A stepper motor lifts and lowers a placement nozzle through this arm, which carries a roller. The motor sits behind a plate and its shaft comes through.

Datum: shaft axis at the plate's front face; forward is positive, in mm.

- Shaft: 5 diameter, ending at +7.5, with a flat 2 from the axis from -3.5 forward.
- Motor's front bearing: inner ring face at -7, 8.6 outside. The opening round the shaft is 9 wide up to -4.5; from there the plate's bore is 22.
- Roller: M4 screw at 10.5 radius, reaching 5 into the arm. Its spacer seats at +8.
- A carriage passes at +8.5.
- The arm may turn fully round. A rail 6.5 high begins 18 from the axis, and a spring passes at 18.5.
- Torque: up to 0.5 N m, reversing.
- It must go on at a repeatable depth without a gauge, and be tightened by a straight key over the plate.
- 400 a year.

Depth matters most here, with only 0.5 mm between arm and carriage. A 7.5 mm sleeve runs back 15 mm from the front face and stops on the bearing's inner ring, so pushing the crank home sets its depth.

I mill it from 6061-T6, with outline, sleeve and both bores from the hub's side in one set-up. This keeps the roller's screw parallel to the shaft.

The arm is 8 mm wide and 5.7 mm thick. At 0.5 N m the roller force is 500 / 10.5 = 48 N. At the hub's edge, 5.2 mm away, that bends the arm with 250 N mm on 61 mm³, about 4 MPa. Its corners sweep 15 mm, clear of the rail's end by 3 mm.

The hub is 11.5 mm deep and reaches into the plate's bore. One M4 set screw bears on the shaft's flat. It lies 3.2 mm behind the front face, 4.8 mm above the plate, where a key passes straight.

The part in build123d (millimetres):

```python
"""Crank. The arm points along Y; the front face is z = 0."""

from types import SimpleNamespace
from build123d import *

UP = (Align.CENTER, Align.CENTER, Align.MIN)
DOWN = (Align.CENTER, Align.CENTER, Align.MAX)
EDGE = 0.3  # chamfer of the shaft bore's mouth, at the sleeve's end
CRANK_R = 10.5
CRANK_W, CRANK_HUB, CRANK_NOSE = 8, 5.3, 4  # width; shaft to the hub's ends; roller to the arm's end
CRANK_FACE, CRANK_ARM_T, CRANK_HUB_T = 8, 5.7, 11.5  # front face above the plate; thickness of arm and hub
CRANK_SET = 4
CRANK_SET_AT = 3.2
CRANK_SLEEVE_D = 7.5  # stops the hub on the inner ring of the motor's front bearing
LIFT = SimpleNamespace(  # NEMA 17
    side=42.3, front=8.5, stack=30, rear=8.5, corner=4.1, stack_d=50, square=31, screw=3, tapped=4.5,
    pilot=22, pilot_h=2, rotor=26, rotor_stacks=2, shoe=1.4, pole=4.5, yoke=17.8, coil=2, pocket=4,
    bearing=(5, 16, 5), bearing_z=(-5.5, -45), tie_head=5.6, tie_sink=2.6, cover_z=-40.5, cover_way=1)
TURN = SimpleNamespace(  # NEMA 11
    side=28, front=7, stack=17.5, rear=8, corner=2.8, stack_d=None, square=23, screw=2.5, tapped=4,
    pilot=22, pilot_h=1.5, rotor=15.8, rotor_stacks=1, shoe=0.9, pole=2.6, yoke=12.2, coil=1.3, pocket=3,
    bearing=(8, 14, 4), bearing_z=(-4, -30.5), tie_head=4.4, tie_sink=2.2, cover_z=-26.2, cover_way=-1)
for _m in (LIFT, TURN):
    _m.length = _m.front + _m.stack + _m.rear
    _m.bore = _m.rotor / 2 + 0.1
    _m.middle = -_m.front - _m.stack / 2
LIFT_SHAFT_D = 5
PLATE_T = 6.5
CRANK_SLEEVE_END = CRANK_FACE + PLATE_T - LIFT.bearing_z[0] - LIFT.bearing[2]  # behind the crank's face


def turned(points):
    """A solid of revolution about Z through (radius, z) points."""
    with BuildPart() as part:
        with BuildSketch(Plane.XZ):
            Polygon(*points, align=None)
        revolve(axis=Axis.Z)
    return part.part


def mouth(d, size=EDGE):
    """The chamfer of a hole's mouth, to be taken from a face at z = 0."""
    return turned([(0, 0), (d / 2 + size, 0), (d / 2, -size), (0, -size)])


with BuildPart() as crank:
    with Locations((0, -CRANK_HUB, 0)):
        Box(CRANK_W, CRANK_HUB + CRANK_R + CRANK_NOSE, CRANK_ARM_T, align=(Align.CENTER, Align.MIN, Align.MAX))
    Box(CRANK_W, 2 * CRANK_HUB, CRANK_HUB_T, align=DOWN)
    Cylinder(CRANK_SLEEVE_D / 2, CRANK_SLEEVE_END, align=DOWN)
    Hole(LIFT_SHAFT_D / 2)
    with Locations(Pos(0, 0, -CRANK_SLEEVE_END) * Rot(180, 0, 0)):
        add(mouth(LIFT_SHAFT_D), mode=Mode.SUBTRACT)
    with Locations((0, CRANK_R)):
        Hole(4 / 2)
    with Locations(Pos(0, 0, -CRANK_SET_AT) * Rot(90, 0, 0)):
        Cylinder(CRANK_SET / 2, CRANK_HUB, align=UP, mode=Mode.SUBTRACT)

result = crank.part
```
